A hand-operated hydraulic valve stands behind a cross tube at the rear of a crawler chassis, and needs a seat there.

- Datum: the valve's middle, with x forward and y to the left.
- The valve's foot is 80 along x, 128 along y and 10 thick. It takes two M8 screws, at (-31, -53) and (31, 53), put in from above.
- The cross tube's flat rear face stands at x = 73. It is 60 mm high, and the seat may be welded to it.
- People will step on it: allow 1 kN at the rear edge.
- Legs and hoses brush past the rear corners. Rain and mud.
- Make 400 a year.

A flat plate welded by its front edge to the tube is enough, with no bends and no brackets. It reaches from the tube to 4 mm past the valve's foot on the other three sides, which makes it 117 x 136 mm.

The step load and the screws settle the thickness. 1 kN at 117 mm is 117 N m on a section 136 wide. At 8 mm thick that gives 81 MPa, which mild steel S235 carries easily; at 6 mm it would be 143. Eight millimetres also gives the M8 screws a thread as long as their diameter, so the valve bolts down from above without nuts to hold underneath.

The outline and the two holes are laser-cut, and the holes are then tapped. The rear corners have an 8 mm radius for the sake of legs and hoses. The front corners stay square, so the weld runs the full width.

CAD program (CadQuery, mm):

```python
"""Valve shelf."""

import cadquery as cq

TIE = (120, 60, 5)
PLATE_T = 8
SPROCKET_X = -205
VALVE_FOOT = (80, 128, 10)
VALVE_X = -338
VALVE_SCREW = 8
VALVE_HOLES = [(-31, -53), (31, 53)]

# About the valve's middle, with the underside on z = 0 and the valve on top; it stands out behind the cross tube (TIE)
front, back, half = SPROCKET_X - TIE[0] / 2 - VALVE_X, -VALVE_FOOT[0] / 2 - 4, VALVE_FOOT[1] / 2 + 4
plate = (
    cq.Workplane("XY", origin=(back, 0, 0))
    .box(front - back, 2 * half, PLATE_T, centered=(False, True, False))
    .edges("|Z and <X")
    .fillet(8)
    .faces(">Z")
    .workplane(origin=(0, 0, PLATE_T))
    .pushPoints(VALVE_HOLES)
    .hole(VALVE_SCREW)
)

result = plate
```
